Two servos with crossing axes form one joint block of a walking robot; this piece holds them together. Datum: the roll servo's rear flange, z = 0 on its axis, z to the rear, y up.
- Roll servo: M2.5 threads at (±17.3, 4), (±17.3, −18), (±17.3, −40) and (±11, −45.3) mm. A raised face, 28.6 mm wide and 3.5 mm proud, runs down to y = −42.5. An 8 mm boss stands on the axis. The flange's sides are notched at y = −7 and −29, 12 mm long and in to x = ±16.5.
- Pitch servo: axis along x at z = 27.5, flanges at x = ±17, front side at z = 7.4. M2.5 threads in the flanges at z = 10.2, y = 4, −18 and −40. Raised faces on the flanges start at z = 13.2.
- Neighbouring links pass at x = ±24.6; two 3 mm leads, side by side along z and tied to the piece, lie inside them.
- 6 N m about the roll axis at stall.
- 20 a year.

Both servos must sit true to each other, so I mill the piece from one block of 6061-T6. A plate 5.5 mm thick lies on the roll servo and stays 1.9 mm off the pitch servo. A window 29.2 mm wide clears the raised face. Above it runs a bridge, thinned to 1.8 mm, whose 8.2 mm hole locates on the boss.

Four ears reach back over the pitch servo's flanges at y = 4 and −40. They are 34.2 mm apart, which leaves 0.1 mm a side, and end 0.3 mm short of the raised faces. At stall the torque puts 6 N m / 34 mm = 176 N on each side's pair of ears, which are 3.4 mm thick.

The width of 41 mm leaves 4.1 mm to the passing links, enough for the leads. Extra holes at y = −7 and −29, over the notches in the roll servo's flange, take their tie.

The model, in CadQuery:

```python
"""Pairing frame. Joins the two servos of a block. Its face z = 0 lies on the roll servo's rear flange, and its ears take the pitch servo."""

import cadquery as cq

SERVO_TAIL = 48.1
SERVO_FLANGE = 17
RAISED_W = 28.6
RAISED_TAIL = 42.5
SIDE_X, TOP_ROW, MID_ROW, LOW_ROW = 17.3, 4, -18, -40  # the servo's M2.5 threads along the flange's sides
TAIL_X, TAIL_ROW = 11, -45.3  # and at its end
SOCKET_ROW = -29
SHAFT_D = 8  # output shaft and idler boss
M25_CLEAR = 2.9
POCKET_PLAY = 0.3
ROLL_Y = -44.5  # middle plane of the roll servo, measured from the pitch servo's axis, minus to the front
FRAME_Y0, FRAME_T, FRAME_W, FRAME_TOP = ROLL_Y + SERVO_FLANGE, 5.5, 41, 8
BRIDGE_T, BRIDGE_LOW, FRAME_R = 1.8, -8, 2.5
HIP_TIE_ROW, ANKLE_TIE_ROW = (TOP_ROW + MID_ROW) / 2, SOCKET_ROW  # a block's leads are tied to its frame, at a notch of the servo's flange
FLANGE_GAP = 2 * SERVO_FLANGE + 0.2  # between the ears, which take the pitch servo and spring onto it
EAR_L, EAR_END, EAR_LEAD = 8, RAISED_W / 2 + 0.3, 0.3
RAISED_GAP, WINDOW_LOW, PILOT_D = RAISED_W + 2 * POCKET_PLAY, -RAISED_TAIL - POCKET_PLAY, SHAFT_D + 0.2  # room for a servo's raised face and boss


def pairs(*rows):
    """The servo's flange holes in these rows."""
    return [(side * (TAIL_X if row == TAIL_ROW else SIDE_X), row) for row in rows for side in (-1, 1)]


def brick(x, y, z):
    """A box between the bounds x, y and z."""
    return (
        cq.Workplane("XY")
        .box(abs(x[1] - x[0]), abs(y[1] - y[0]), abs(z[1] - z[0]), centered=False)
        .translate((min(x), min(y), min(z)))
    )


def about(width):
    return -width / 2, width / 2


FRAME_HOLES = pairs(MID_ROW, TAIL_ROW)
FRAME_TIE_HOLES = pairs(HIP_TIE_ROW, ANKLE_TIE_ROW)

ear_top = -EAR_END - FRAME_Y0
window = (
    brick(about(RAISED_GAP), (WINDOW_LOW, BRIDGE_LOW), (0, FRAME_T))
    .edges("|Z")
    .fillet(FRAME_R)
)
frame = (
    brick(about(FRAME_W), (-SERVO_TAIL, FRAME_TOP), (0, FRAME_T))
    .edges("|Z and <Y")
    .chamfer(SERVO_TAIL + LOW_ROW - EAR_L / 2)
    .cut(window)
    .cut(brick(about(RAISED_GAP), (BRIDGE_LOW - FRAME_R, FRAME_TOP), (0, FRAME_T - BRIDGE_T)))
)
for side in (1, -1):
    for row in (TOP_ROW, LOW_ROW):
        frame = frame.union(
            brick((side * FLANGE_GAP / 2, side * FRAME_W / 2), (row - EAR_L / 2, row + EAR_L / 2), (FRAME_T, ear_top))
        )
frame = (
    frame.faces(">Z")
    .edges("|Y")
    .filter(lambda e: abs(e.Center().x) < FLANGE_GAP / 2 + 0.1)
    .chamfer(EAR_LEAD)
)
frame = (
    frame.copyWorkplane(cq.Workplane("XY", origin=(0, 0, FRAME_T)))
    .pushPoints([(0, 0)])
    .hole(PILOT_D)  # pilot on the roll servo's idler boss
    .copyWorkplane(cq.Workplane("XY", origin=(0, 0, FRAME_T)))
    .pushPoints(FRAME_HOLES + FRAME_TIE_HOLES)
    .hole(M25_CLEAR, FRAME_T)
    .copyWorkplane(cq.Workplane("YZ", origin=(FRAME_W / 2, 0, -SIDE_X - FRAME_Y0)))
    .pushPoints([(row, 0) for row in (TOP_ROW, LOW_ROW)])
    .hole(M25_CLEAR, FRAME_W)
)

result = frame
```
